The body of an ultracentrifuge rotor carries twelve capped tubes at 80,000 rpm. Heights are from its top sealing face.

- Tubes: Ø8 x 51, round-ended. Closures: Ø9.8, 118° cone beneath, 8.5 tall above it; they stay below the top face. Liquid up to 1.2 g/mL.
- At least 380,000 x g at the tube ends; clearing factor at most 25.
- Cover: bore Ø24.5, top at +4, conical boss (20° slope) down to -3.5, seal ring on Ø80 to Ø83, lip bore Ø88.5 down to -1.2.
- Nut: M24 x 1, thread from +4 to +13, blind at +15.5.
- Spindle, from below: bore Ø22, then Ø21 from 16 deep; floor at 23. Two pressed pins, shank Ø3.222 x 5, on a 14.5 circle.
- Speed disc, Ø36.5 x 0.3, round the spindle opening, at least 0.5 clear of a bench.
- Room: Ø150, and 109 below the top face. Mass at most 2.38 kg.
- 300 a year.

Stress rules this part, and costs it the mass limit. A solid titanium disc of Ø130.5 sees about 545 MPa at its centre, and the liquid adds 103 MPa in the cavities. Grade 5, with 830 MPa yield, carries that at 2.57 kg, which is 0.19 kg over the limit; steel would be far heavier.

It is turned from billet, with cavities cut on five axes. They lean 25° from a 33 mm mouth radius, which puts the tube ends at 60.1 mm and 430,000 x g. The flank leans 24°, so the wall outside them, below the chamfered mouths, is nowhere under 4.4 mm. Each Ø8.1 bore ends in a sphere that supports the tube's end.

The hub reaches 95 mm down, which keeps the pin holes below the cavities' ends. A 1 mm recess protects the speed disc. The post has a plain Ø24.45 foot to centre the cover, then a relief and the thread.

The weak spot is the round ends, at an estimated 720 MPa; a proof spin must confirm them.

CAD program (FreeCAD, mm):

```python
"""Rotor body."""

import math

import FreeCAD as App
import Part
from FreeCAD import Vector

EDGE = 0.4
LAND_D, LAND_EDGE = 87, 0.6
CONE_ANGLE, BODY_H, SHOULDER_R = 24, 58.5, 8
DISH_D, DISH_DEPTH, DISH_ANGLE, DISH_BLEND = 61, 4, 20, 5
POST_H, POST_BLEND = 12, 2
THREAD_D = 24
THREAD_LEAD = 0.7
RELIEF_D, RELIEF_W = 22.4, 2
HOLLOW_D, HOLLOW_EDGE, HUB_D = 106, 2, 42
HOLLOW_DEPTH, HOLLOW_ANGLE, HOLLOW_BLEND = 2, 75, 16  # shallow and well blended, as the rim bends here at speed
HUB_END = -95  # a long hub keeps the pin holes below the highly stressed core
PLACES, TUBE_ANGLE, MOUTH_R, R_MAX = 12, 25, 33, 60.1
BORE_D, CAP_BORE_D, CAP_BORE_DEPTH, SEAT_ANGLE, MOUTH_EDGE = 8.1, 10, 10.5, 118, 0.25
BALL_DEPTH = (R_MAX - BORE_D / 2 - MOUTH_R) / math.sin(math.radians(TUBE_ANGLE))  # to the centre of the round end
SOCKET_MOUTH_D, SOCKET_D, SOCKET_END_D, SOCKET_BLEND, CENTRE_D = 25.5, 22, 21, 1, 4.5
LEAD_DEPTH, STEP_DEPTH, STEP_H, SOCKET_DEPTH, CENTRE_ANGLE = 4, 15, 1, 23, 120
SOCKET_FLOOR = HUB_END + SOCKET_DEPTH
PIN_D = 3.2
PIN_CIRCLE = 14.5
PIN_HOLE_DEPTH, PIN_SINK_D = 6, 3.8  # reamed; it opens by 0.007 at speed
DISC_D = 36.5
DISC_PLAY = 0.1
DISC_RECESS = 1
COVER_T = 4
COVER_BORE = 24.5
REGISTER_D, REGISTER_H = COVER_BORE - 0.05, COVER_T - 0.3  # the post's plain foot centres the cover


def slope(angle):
    return math.tan(math.radians(angle))


def on_dish(depth):
    return DISH_D / 2 - depth / slope(DISH_ANGLE), -depth


POST = [(THREAD_D / 2 - THREAD_LEAD, POST_H), (THREAD_D / 2, POST_H - THREAD_LEAD)]
RELIEF = [(THREAD_D / 2, REGISTER_H + RELIEF_W), (RELIEF_D / 2, REGISTER_H + RELIEF_W), (RELIEF_D / 2, REGISTER_H)]
REGISTER = [(REGISTER_D / 2 - EDGE, REGISTER_H), (REGISTER_D / 2, REGISTER_H - EDGE)]
DISH = [(REGISTER_D / 2, -DISH_DEPTH, POST_BLEND), (*on_dish(DISH_DEPTH), DISH_BLEND), on_dish(0)]
FLANK = [(LAND_D / 2, 0, LAND_EDGE), (LAND_D / 2 + BODY_H * slope(CONE_ANGLE), -BODY_H, SHOULDER_R)]
HOLLOW = [(HOLLOW_D / 2, -BODY_H, HOLLOW_EDGE), (HOLLOW_D / 2 - HOLLOW_DEPTH * slope(HOLLOW_ANGLE), HOLLOW_DEPTH - BODY_H, HOLLOW_BLEND),
          (HUB_D / 2, HOLLOW_DEPTH - BODY_H, HOLLOW_BLEND)]
HUB = [(HUB_D / 2, HUB_END + EDGE), (HUB_D / 2 - EDGE, HUB_END)]
SOCKET = [((DISC_D + DISC_PLAY) / 2, HUB_END), ((DISC_D + DISC_PLAY) / 2, HUB_END + DISC_RECESS), (SOCKET_MOUTH_D / 2, HUB_END + DISC_RECESS),
          (SOCKET_D / 2, HUB_END + LEAD_DEPTH), (SOCKET_D / 2, HUB_END + STEP_DEPTH),
          (SOCKET_END_D / 2, HUB_END + STEP_DEPTH + STEP_H), (SOCKET_END_D / 2, SOCKET_FLOOR, SOCKET_BLEND)]
CENTRE = [(CENTRE_D / 2, SOCKET_FLOOR), (0, SOCKET_FLOOR + CENTRE_D / 2 / slope(CENTRE_ANGLE / 2))]


def section(outline):
    """Sketches a turned outline in the xz plane and blends its corners."""
    points = [Vector(corner[0], 0, corner[1]) for corner in outline]
    edges = []
    last = points[0]  # on the axis, never blended
    for i in range(1, len(points)):
        point = points[i]
        if len(outline[i]) == 3:
            blend = outline[i][2]
            back = (points[i - 1] - point).normalize()
            ahead = (points[(i + 1) % len(points)] - point).normalize()
            half = back.getAngle(ahead) / 2
            start = point + back * (blend / math.tan(half))
            end = point + ahead * (blend / math.tan(half))
            middle = point + (back + ahead).normalize() * (blend / math.sin(half) - blend)
            edges.append(Part.LineSegment(last, start).toShape())
            edges.append(Part.Arc(start, middle, end).toShape())
            last = end
        else:
            edges.append(Part.LineSegment(last, point).toShape())
            last = point
    edges.append(Part.LineSegment(last, points[0]).toShape())
    return Part.Face(Part.Wire(edges))


def cavity_place(k):
    """A place on the axis of cavity k, with z pointing out of its mouth."""
    turn = App.Placement(Vector(0, 0, 0), App.Rotation(Vector(0, 0, 1), 360 / PLACES * k))
    return turn * App.Placement(Vector(MOUTH_R, 0, 0), App.Rotation(Vector(0, 1, 0), -TUBE_ANGLE))


seat = CAP_BORE_DEPTH + (CAP_BORE_D - BORE_D) / 2 / slope(SEAT_ANGLE / 2)
cavity = section([(0, CAP_BORE_D / 2), (CAP_BORE_D / 2, CAP_BORE_D / 2), (CAP_BORE_D / 2, -CAP_BORE_DEPTH),
                  (BORE_D / 2, -seat), (BORE_D / 2, -BALL_DEPTH), (0, -BALL_DEPTH)])
cavity = cavity.revolve(Vector(0, 0, 0), Vector(0, 0, 1), 360)
cavity = cavity.fuse(Part.makeSphere(BORE_D / 2, Vector(0, 0, -BALL_DEPTH), Vector(0, 0, 1), -90, 0, 360))

body = section([(0, POST_H), *POST, *RELIEF, *REGISTER, *DISH, *FLANK, *HOLLOW, *HUB, *SOCKET, *CENTRE])
body = body.revolve(Vector(0, 0, 0), Vector(0, 0, 1), 360)
body = body.cut([cavity.transformed(cavity_place(k).toMatrix()) for k in range(PLACES)])

# only the mouths of the cavities have edges that are neither straight nor round
mouths = [e for e in body.Edges if not e.Degenerated and not isinstance(e.Curve, (Part.Line, Part.Circle))]
body = body.makeChamfer(MOUTH_EDGE, mouths)

for x in (PIN_CIRCLE / 2, -PIN_CIRCLE / 2):
    foot = Vector(x, 0, SOCKET_FLOOR)
    body = body.cut(Part.makeCylinder(PIN_D / 2, PIN_HOLE_DEPTH, foot))
    body = body.cut(Part.makeCone(PIN_SINK_D / 2, 0, PIN_SINK_D / 2, foot))  # 90 degree countersink

result = body
Part.show(result)
```
